- Central structure of an 862 g camera drone; 30,000 a year.
- Datum: x from the mid-plane, y to the tail, z from the ground. Room: an egg with half-axes 49.5 x 84 x 49.5 about (0, 0, 64); its outer 1.5 mm is kept for a storage cover.
- Two arm plugs drop in from above: |x| from 26.7 outward, y -9 to 18.5, z 54.5 to 70, tapered 1.5° a side, with 3.6 x 2.2 grooves front and rear at |x| = 43. Each lifts up to 11 N and bends with 1.5 N m. A sliding catch enters each from behind at |x| = 33.
- Battery, 49 x 73.4, y -15.9 to 57.5, foot at z = 56.2; its tabs hook under edges at |x| = 27.8, y = 32, z = 65.5.
- Circuit board below, top at z = 46.6, 2 mm screws at (±19, -10) and (±19, 33).
- Camera dampers grip a 1.5 mm sheet, top at z = 70.1, in 7 mm holes at (±12, -62.5) and (±11.5, -33).
- Cooling air leaves through the flanks behind the plugs. The rear top shell hooks into the lowest air slot of each flank at y = 33.
- Connectors come up through the floor: 26 x 5.4 at (0, -11.4) for the battery, 5.6 x 21 at (±36, 4.75) for the arms.
- Navigation board above the dampers' sheet, underside at z = 87 on 1.6 mm grommets, 1.7 mm screws at (±16.5, -24) and (±17.5, -47).
- More 1.7 mm screws hold the front top shell and the bezel at (0, -70) and (±33, -40), the belly at (±34, -14.2) and (±19, 50), and the tail cap at (±9, 66).

Everything in the drone is located from this piece, so I make it one PC-ABS moulding instead of a stack of brackets.

The arms load it most. Each plug sits between walls about 2.7 mm thick that share its 1.5° taper, and that taper is also the mould's draft. A guide rib in each plug groove takes the 1.5 N m. Three ribs, 1.2 mm thick and 3.2 mm deep, run across under the 1.5 mm floor; the two outer ones are 82 mm long and tie socket to socket. Low ribs above the floor carry the battery, and upright ones keep 0.2 mm of play round it.

The bars for the battery's tabs and the gates for the catches are undercuts. I open the floor below them, so the mould's core reaches up and forms them without slides. Only the four louvres in each flank need a slide. The dampers' shelf is 1.5 mm thick to suit their grooves, and two upright ribs stiffen it.

CAD program (build123d, mm):

```python
"""Frame."""

import math
from functools import cache
from build123d import *
from build123d.topology import topo_explore_connected_faces

SIDES = (1, -1)  # right, left, as seen from the front
FAR = 120  # beyond the body
GAP = 0.1  # at seams
WALL = 1.5
DRAFT = 1
SHUT_OFF = 3  # lean of the edges at which a mould's halves shut on each other
COVE, RIB_COVE = WALL / 2, 0.4  # inside corners between walls, and at the roots of ribs
PILOT_D = 1.35
CLEAR_D = 1.9
BOSS_D = 4
PILOT_L = 7
STACK_PILOT_D = 1.6
STACK_BOSS_D = 4.6
EGG_R, EGG_HALF, EGG_Z = 49.5, 84, 64
COVER_ROOM = 1.5  # the frame lies this far inside the egg, under the storage cover
SEAM_Z, SEAM_SLOPE = 72.8, 0.08  # the top shells' rim, which rises towards the nose
TAIL_Y, TAIL_RISE, TAIL_RAKE = 45, 0.3, 0.45  # the tail cap's corner and its two edges
TAIL_SCREW_X, TAIL_SCREW_Y = 9, 66
DECK_Z = 53
FLOOR_Z = DECK_Z + WALL
DECK_FRONT, CHEEK_FRONT = -21, -47
ROOM_X, ROOM_Y, ROOM_SHIFT = 44.7, 76.8, 2  # the oval inside the frame's wall
BAY_X, BAY_FRONT, BAY_REAR, BAY_TOP = 25.1, -16.5, 58.1, 69
BAY_CATCH_Y, BAY_CATCH_W, BAY_CATCH_X, BAY_CATCH_Z, BAY_PLAY = 32, 11, 27.8, 65.5, 0.2
BAY_GUIDES_X, BAY_GUIDES_Y, RIB_T = 15, (-12, 22, 48), 1.2
DECK_RIBS, DECK_RIB_Z = [(-7.3, 41), (6, 32), (22.3, 41)], 49.8  # y and half length
LOUVRES, LOUVRE_Z, LOUVRE_PITCH, LOUVRE_H, LOUVRE_FRONT, LOUVRE_REAR = 4, 57, 2.8, 1.4, 26.5, 42.5
BRIDGE_Z, BRIDGE_X, BRIDGE_NOSE = 68.6, 19.5, -73.5  # the shelf that carries the gimbal
BRIDGE_TOP = BRIDGE_Z + WALL
NOSE_SCREWS = [(0, -70), (33, -40), (-33, -40)]
BELLY_SCREWS = [(s * x, y) for s in SIDES for x, y in ((34, -14.2), (19, 50))]
STACK_SCREWS = [(s * 19, y) for s in SIDES for y in (-10, 33)]
NAV_SCREWS = [(s * x, y) for s in SIDES for x, y in ((16.5, -24), (17.5, -47))]
CABLE_WAY_Y, CABLE_WAY = -21.5, (22, 6)  # passes the gimbal's plugs
KEEL_Z = 19.2
MOUTH_TOP_Y, MOUTH_LOW_Y, MOUTH_R = -35.5, -24.5, 22
BROW_H = 13
BOWL_Y, BOWL_R, BOWL_DEEP = -35, 39.5, 12
PAD_H = 3
CASE_X = 24.5
CASE_FRONT = -15.9
CASE_REAR = 57.5
CASE_Z = 56.2
BATTERY_PLUG_Y = -11.4
BATTERY_PLUG = (26, 5.4)
TAB_W = 9.6
DRIVE_Z = 45
DRIVE_T = 1.6
NAV_Z = 87
MOUNT_T = 1.6
GIMBAL_Y = -54
SERVO_D = 14
DAMPER_D = 7
DAMPERS = [(s * x, y) for s in SIDES for x, y in ((12, -62.5), (11.5, -33))]
ROOT_Z = 59
PLUG_X, PLUG_FRONT, PLUG_REAR, PLUG_TOP = 26.7, -9, 18.5, 70
PLUG_Y = (PLUG_FRONT + PLUG_REAR) / 2
PLUG_WALL, PLUG_TAPER, PLUG_TIGHT, SOCKET_WALL = 1.6, 1.5, 0.02, 2.7  # plug and socket have one taper, and wedge in the last millimetre
TUB_Z = PLUG_TOP - PLUG_WALL  # the plug is a tub with a lid; its taper ends here, under the lid
PLUG_NOTCH = (3, 8)
GUIDE_X, GUIDE_W, GUIDE_DEEP = 43, 3.6, 2.2
CONTACTS_X = 36
CONTACTS = (5.6, 21)
LATCH_X = 33
LATCH_REAR = 36.5
LATCH_TRAVEL = 2.3
LATCH_NOSE_W = 4
LATCH_SPARE = 0.5
LATCH_NOSE_H = 3.2
LATCH_SPRING_L = 6.5
SPRING_SEAT = 1.5
LATCH_TAB_T = 3.6
LATCH_PIN_D = 3.4
LATCH_PIN_H = 3
WASHER = (5, 2.2, 0.3)
LATCH_FACE = PLUG_REAR + SOCKET_WALL + LATCH_SPARE
LATCH_PIN_Y = LATCH_FACE + LATCH_TAB_T + LATCH_TRAVEL + WASHER[0] / 2  # the washer ends its travel


def tan(degrees):
    return math.tan(math.radians(degrees))


def outline(corners, z=0):
    """A closed wire through corners (u, v) or (u, v, radius)."""
    spots, ends = [Vector(c[0], c[1], z) for c in corners], []
    for k, (corner, here) in enumerate(zip(corners, spots)):
        back, on = (spots[k - 1] - here).normalized(), (spots[(k + 1) % len(spots)] - here).normalized()
        radius, half = corner[2] if len(corner) > 2 else 0, math.radians(back.get_angle(on)) / 2
        crown = here + (back + on).normalized() * (radius / math.sin(half) - radius) if radius else None
        ends.append((here + back * (radius / math.tan(half)), crown, here + on * (radius / math.tan(half))))
    edges = []
    for k, (start, crown, end) in enumerate(ends):
        if (start - ends[k - 1][2]).length > 1e-6:
            edges.append(Edge.make_line(ends[k - 1][2], start))
        if crown is not None:
            edges.append(Edge.make_three_point_arc(start, crown, end))
    return Wire(edges)


def inset(corners, by):
    """The corners of the outline that lies so far inside."""
    spots = [Vector(c[0], c[1]) for c in corners]
    hand = math.copysign(1, sum(a.cross(b).Z for a, b in zip(spots, spots[1:] + spots[:1])))
    moved = []
    for k, (corner, here) in enumerate(zip(corners, spots)):
        a, b = (here - spots[k - 1]).normalized(), (spots[(k + 1) % len(spots)] - here).normalized()
        spot = here + Vector(-a.Y - b.Y, a.X + b.X) * (hand * by / (1 + a.dot(b)))
        radius = max(corner[2] - by * math.copysign(1, hand * a.cross(b).Z), 0.2) if len(corner) > 2 and corner[2] else 0
        moved.append((spot.X, spot.Y, radius))
    return moved


def oblong(u0, u1, v0, v1, radius=0):
    return [(u0, v0, radius), (u1, v0, radius), (u1, v1, radius), (u0, v1, radius)]


def centred(u, v, wide, long, radius=0):
    return oblong(u - wide / 2, u + wide / 2, v - long / 2, v + long / 2, radius)


def both_sides(half):
    """An outline that is symmetric about x = 0, from its right half."""
    return [*half, *((-c[0], *c[1:]) for c in half[::-1] if c[0])]


def prism(corners, start, end, draft=0, on=Plane.XY):
    """The outline drawn from start to end along the plane's normal; it narrows by the draft on its way."""
    if not draft:
        return Solid.extrude(Face(on * outline(corners, start)), on.z_dir * (end - start))
    return Solid.make_loft([on * outline(corners, start), on * outline(inset(corners, abs(end - start) * tan(draft)), end)], True)


def inside_corners(part, where):
    """Those of its edges that lie where this test holds, and at which two faces meet in a hollow corner."""
    def hollow(edge):
        spot = edge @ 0.5
        a, b = [Face(face).normal_at(spot) for face in topo_explore_connected_faces(edge, part)]
        return a.get_angle(b) > 20 and part.solid().is_inside(spot + (a - b).normalized() * 0.03)
    return [edge for edge in part.edges() if all(where(edge @ t) for t in (0, 0.5, 1)) and hollow(edge)]


def level(z):
    return lambda spot: abs(spot.Z - z) < 0.001


def peg(u, v, d, start, end, draft=0, on=Plane.XY):
    """A round boss, pin or hole from start to end; it narrows by the draft on its way."""
    high, foot = abs(end - start), Plane(on.from_local_coords((u, v, start)), on.x_dir, on.z_dir * math.copysign(1, end - start))
    return Solid.make_cone(d / 2, d / 2 - high * tan(draft), high, foot) if draft else Solid.make_cylinder(d / 2, high, foot)


def pilot(x, y, z, way, d=PILOT_D, deep=PILOT_L):
    """The cored hole of a thread-forming screw, from z upward (1) or downward (-1)."""
    return peg(x, y, d + 0.05, z, z + way * deep, 0.55)


def across(profile, half=FAR):
    """A side view (y, z) drawn through the whole body."""
    return prism(profile, -half, half, on=Plane.YZ)


def flipped(shape, about=Plane.YZ):
    return shape.mirror(about)


def pair(shape):
    """A feature on the right and its twin on the left."""
    return [shape, flipped(shape)]


def seam(y):
    return SEAM_Z - SEAM_SLOPE * y


def ceiling(y):
    return seam(y) - BROW_H


@cache
def egg(depth=0, joint=-1):
    """The egg, or a skin so deep inside it; the joint of its face lies below (-1) or above (1)."""
    r, half = EGG_R - depth, EGG_HALF - depth
    ball = Solid.make_sphere(1, Plane((0, 0, 0), (0, 0, joint), (0, 1, 0)))
    return ball.transform_geometry(Matrix([[r, 0, 0, 0], [0, half, 0, 0], [0, 0, r, EGG_Z], [0, 0, 0, 1]]))


def over_seam(up=0):
    corner = seam(TAIL_Y) + up
    return across([(-FAR, seam(-FAR) + up), (TAIL_Y, corner), (FAR, corner + TAIL_RISE * (FAR - TAIL_Y)), (FAR, 2 * FAR), (-FAR, 2 * FAR)])


def behind_tail_edge(ahead=0):
    return across([(2 * FAR, -FAR), *((TAIL_Y - ahead + TAIL_RAKE * (seam(TAIL_Y) - z), z) for z in (-FAR, 1.5 * FAR)), (2 * FAR, 1.5 * FAR)])


def mouth(grown=0):
    """What is cut from the body under the nose."""
    lip = WALL + 2 * GAP
    return across(inset([(-FAR, seam(-FAR) - lip), (MOUTH_TOP_Y, seam(MOUTH_TOP_Y) - lip, MOUTH_R), (MOUTH_LOW_Y, KEEL_Z - 5), (MOUTH_LOW_Y + 5, -40), (-FAR, -40)], -grown))


def over_ceiling(up=0):
    return across([(-FAR, ceiling(-FAR) + up), (0, ceiling(0) + up), (0, FAR), (-FAR, FAR)])


def bowl(grown=0):
    """The hollow behind the gimbal."""
    side, r = Plane((0, BOWL_Y, EGG_Z), (0, 0, 1), (-1, 0, 0)), BOWL_R + grown
    arc = side * Edge.make_ellipse(r, BOWL_DEEP + grown, start_angle=0, end_angle=90)
    rest = Wire.make_polygon([arc @ 1, side.from_local_coords((0, -20)), side.from_local_coords((r + 0.7, -20)), arc @ 0], close=False)
    return Solid.revolve(Face(Wire([arc, *rest.edges()])), 360, Axis((0, 0, EGG_Z), (0, 1, 0))) - over_ceiling(grown)


def frame_room(grown=0):
    return Solid.make_loft([Wire([Edge.make_ellipse(ROOM_Y + more, ROOM_X + more, Plane((0, ROOM_SHIFT, z), (0, 1, 0), (0, 0, 1)))])
                            for z, more in ((FLOOR_Z, grown - 0.15), (FLOOR_Z + 30, grown + 0.2))], True)


def louvres():
    """The air's way out behind the right socket; it comes up from the fan through the tail."""
    middle, long = (LOUVRE_FRONT + LOUVRE_REAR) / 2, LOUVRE_REAR - LOUVRE_FRONT
    return [prism(centred(middle, LOUVRE_Z + k * LOUVRE_PITCH + LOUVRE_H / 2, long, LOUVRE_H - 0.1, 0.5), 36.5, 50, -0.6, Plane.YZ) for k in range(LOUVRES)]


def bay_catches():
    """Under the two bars on which the battery's tabs catch."""
    return pair(prism(oblong(BAY_CATCH_X - GAP, BAY_CATCH_X + WALL + GAP, BAY_CATCH_Y - TAB_W / 2 - 0.3, BAY_CATCH_Y + TAB_W / 2 + 0.3), BAY_CATCH_Z, DECK_Z - 1, -SHUT_OFF))


def alcove(grown=0):
    return oblong(BAY_X - 1 + 1.2 * grown, BAY_CATCH_X - GAP + grown, BAY_CATCH_Y - BAY_CATCH_W / 2 - grown, BAY_CATCH_Y + BAY_CATCH_W / 2 + grown)


def latch_gates():
    """The latches' noses pass the sockets' rear walls here, and bear up against them."""
    return pair(prism(oblong(LATCH_X - LATCH_NOSE_W / 2 - 0.15, LATCH_X + LATCH_NOSE_W / 2 + 0.15, PLUG_REAR - 0.3, PLUG_REAR + SOCKET_WALL - 0.05), ROOT_Z + LATCH_NOSE_H + 0.03, DECK_Z - 1, -SHUT_OFF))


def bay_guides():
    """Upright ribs in the bay, between which the battery stands."""
    out = BAY_PLAY + RIB_T / 2
    spots = [*((CASE_X + out, y) for y in BAY_GUIDES_Y), (BAY_GUIDES_X, CASE_FRONT - out), (BAY_GUIDES_X, CASE_REAR + out)]
    return [prism(centred(s * x, y, RIB_T, RIB_T), DECK_Z + 1, BAY_TOP - 1, 0.6) for s in SIDES for x, y in spots]


def deck_ribs():
    """They carry the arms' bending from socket to socket; the battery rests on them."""
    return [prism(centred(0, y, 2 * half, RIB_T), DECK_Z + WALL / 2, end, 0.6) for y, long in DECK_RIBS for half, end in ((long, DECK_RIB_Z), (BAY_X + 0.5, CASE_Z))]


def plug_plan(inner, outer, notch=False):
    """At the plug's top; a groove in its front and its rear face takes the socket's guide ribs."""
    a, b, (deep, wide) = GUIDE_X - GUIDE_W / 2, GUIDE_X + GUIDE_W / 2, PLUG_NOTCH
    front = [(inner, PLUG_FRONT), (a, PLUG_FRONT), (a, PLUG_FRONT + GUIDE_DEEP), (b, PLUG_FRONT + GUIDE_DEEP), (b, PLUG_FRONT), (outer, PLUG_FRONT)]
    front = [(inner + deep, PLUG_Y - wide / 2), (inner, PLUG_Y - wide / 2)] * notch + front
    return front + [(x, 2 * PLUG_Y - y) for x, y in front[::-1]]


def socket_room():
    """The right module's plug drops in here from above, and wedges between its walls and on its two guide ribs."""
    return prism(inset(plug_plan(PLUG_X - 0.2, 60), (TUB_Z - FLOOR_Z) * tan(PLUG_TAPER) + PLUG_TIGHT), FLOOR_Z, NAV_Z, -PLUG_TAPER)


def bridge_plan():
    x, y = NOSE_SCREWS[1]
    return both_sides([(4, BRIDGE_NOSE, 2), (BRIDGE_X, -66, 3), (BRIDGE_X + 1, y - 5, 3), (x + 2.6, y - 2.6, 2), (x + 2.6, y + 2.6, 2),
                       (BAY_X + WALL, y + 10, 3), (BAY_X + WALL, BAY_FRONT - 0.3)])


def bridge_wall():
    """The bay's front wall, which runs into the shelf with a round corner; its ends lean."""
    foot, back, low, top = BAY_FRONT - WALL - 0.2, BAY_FRONT - 0.5, DECK_Z, BRIDGE_Z + 0.5
    head = foot - (BRIDGE_Z - low) * tan(0.6)
    side_view = across([(foot, low), (head, BRIDGE_Z, COVE), (head - 1, BRIDGE_Z), (head - 1, top), (back, top), (back + 0.2, low)])
    return side_view & prism(centred(0, BAY_FRONT, 2 * (BAY_X + WALL + 0.2), 10), BAY_TOP, DECK_Z, -SHUT_OFF)


outer = egg(COVER_ROOM)
bay = oblong(-BAY_X, BAY_X, BAY_FRONT, BAY_REAR, 1.5)
seat_y = LATCH_REAR + LATCH_SPRING_L
cheek_y = seat_y - SPRING_SEAT
with BuildPart() as frame:
    add(outer & prism(oblong(-60, 60, CHEEK_FRONT, FAR), DECK_Z, FAR))
    add([over_seam(-GAP), behind_tail_edge(GAP), mouth(WALL + GAP), frame_room()], mode=Mode.SUBTRACT)
    add([prism(both_sides([(39, DECK_FRONT), (43, DECK_FRONT - 1), (41, -36), (41, -60)]), DECK_Z - 1, FLOOR_Z + 1), bowl(WALL + GAP)], mode=Mode.SUBTRACT)
    add(prism(inset([corner[:2] for corner in bay[:2]] + bay[2:], -WALL - 0.15), DECK_Z, BAY_TOP, 0.5))
    add(pair(prism(oblong(BAY_X, 55, PLUG_FRONT - SOCKET_WALL, PLUG_REAR + SOCKET_WALL), DECK_Z + 0.5, BAY_TOP, 0.5) & egg(COVER_ROOM + 0.5)))
    add(pair(prism(alcove(WALL + 0.2), DECK_Z + 0.5, BAY_TOP, 0.5)))
    add([prism(bay, FLOOR_Z, NAV_Z, -0.5), *pair(prism(alcove(), FLOOR_Z, NAV_Z, -0.5)), *pair(socket_room())], mode=Mode.SUBTRACT)
    fillet(inside_corners(frame.part, level(FLOOR_Z)), COVE)
    add(pair(prism([(BAY_X + 1, BAY_FRONT), (BAY_X + 7, PLUG_FRONT - 1.5), (BAY_X + 5, PLUG_FRONT - 1.5), (BAY_X + 1, BAY_FRONT + 2)], DECK_Z + 0.5, BAY_TOP, 0.5)))  # braces
    add([*bay_guides(), *deck_ribs()])
    fillet(inside_corners(frame.part, lambda p: level(DECK_Z)(p) and min(abs(p.Y - y) for y, _ in DECK_RIBS) < RIB_T), RIB_COVE)
    add([*bay_catches(), *latch_gates(), *pair(Compound(louvres()))], mode=Mode.SUBTRACT)
    add(pair(prism(oblong(PLUG_X, 60, PLUG_FRONT - 0.2, PLUG_REAR + 0.2), BAY_TOP, NAV_Z, -0.5)), mode=Mode.SUBTRACT)
    # pin and spring seat of each latch
    add(pair(prism([(BAY_X + 1, cheek_y), (LATCH_X - 2, cheek_y), (LATCH_X - 2, seat_y), (LATCH_X + 2, seat_y), (LATCH_X + 2, cheek_y),
                    (LATCH_X + 3.3, cheek_y), (LATCH_X + 3.3, seat_y + 1.4), (BAY_X + 1, seat_y + 1.4)], DECK_Z + 0.5, FLOOR_Z + 5, 0.5)))
    add(pair(peg(LATCH_X, LATCH_PIN_Y, LATCH_PIN_D, DECK_Z + 0.5, FLOOR_Z + LATCH_PIN_H)) + pair(peg(LATCH_X, LATCH_PIN_Y, BOSS_D, DECK_Z + 0.5, DECK_Z - 3)))
    add(pair(peg(LATCH_X, LATCH_PIN_Y, PILOT_D, FLOOR_Z + 3, DECK_Z - 4)), mode=Mode.SUBTRACT)
    # shelf over the gimbal, with two stiffening ribs and the posts of the navigation board
    add(prism(bridge_plan(), BRIDGE_Z, BRIDGE_TOP))
    add(prism(oblong(-BAY_X - 2.6, BAY_X + 2.6, DECK_FRONT - 1, BAY_FRONT - WALL - GAP), DECK_Z - 1, FLOOR_Z + 1), mode=Mode.SUBTRACT)
    add(bridge_wall())
    add(pair(prism(oblong(BRIDGE_X - 1.3, BRIDGE_X - 0.1, -62, BAY_FRONT - 0.5), BRIDGE_Z + 0.5, BRIDGE_TOP + 3)))
    add([peg(x, y, BOSS_D, BRIDGE_Z + 0.5, ceiling(y) + PAD_H) for x, y in NOSE_SCREWS])
    add([peg(x, y, BOSS_D + 0.3, BRIDGE_Z + 0.5, NAV_Z - MOUNT_T, 0.6) for x, y in NAV_SCREWS])
    add([pilot(x, y, NAV_Z - MOUNT_T, -1) for x, y in NAV_SCREWS], mode=Mode.SUBTRACT)
    add([peg(x, y, CLEAR_D, DECK_Z + 5, NAV_Z) for x, y in NOSE_SCREWS], mode=Mode.SUBTRACT)
    add([peg(0, GIMBAL_Y, SERVO_D + 4, BRIDGE_Z, BRIDGE_TOP), *(peg(x, y, DAMPER_D, BRIDGE_Z, BRIDGE_TOP) for x, y in DAMPERS)], mode=Mode.SUBTRACT)
    add(prism(centred(0, CABLE_WAY_Y, *CABLE_WAY, 1), BRIDGE_Z - COVE, BRIDGE_TOP), mode=Mode.SUBTRACT)
    # bosses for the boards
    add([peg(x, y, STACK_BOSS_D, DECK_Z + 0.5, end, DRAFT) for x, y in STACK_SCREWS for end in (DRIVE_Z + DRIVE_T, CASE_Z)])
    add([pilot(x, y, DRIVE_Z + DRIVE_T, 1, STACK_PILOT_D, CASE_Z - DRIVE_Z - DRIVE_T - 1.1) for x, y in STACK_SCREWS], mode=Mode.SUBTRACT)
    add(prism(oblong(-TAIL_SCREW_X - 3.5, TAIL_SCREW_X + 3.5, BAY_REAR + 0.5, TAIL_SCREW_Y + 3, 1), DECK_Z, FLOOR_Z))
    add([peg(x, y, CLEAR_D, DECK_Z - 1, FLOOR_Z + 1) for x, y in BELLY_SCREWS + [(s * TAIL_SCREW_X, TAIL_SCREW_Y) for s in SIDES]], mode=Mode.SUBTRACT)
    # windows for the three connectors
    windows = [centred(0, BATTERY_PLUG_Y, BATTERY_PLUG[0] + 0.6, BATTERY_PLUG[1] + 0.6, 0.5)]
    windows += [centred(s * CONTACTS_X, PLUG_Y, CONTACTS[0] + 0.6, CONTACTS[1] + 0.6, 0.5) for s in SIDES]
    add([prism(window, DECK_Z - 1, FLOOR_Z + 0.5) for window in windows], mode=Mode.SUBTRACT)

result = frame.part
```
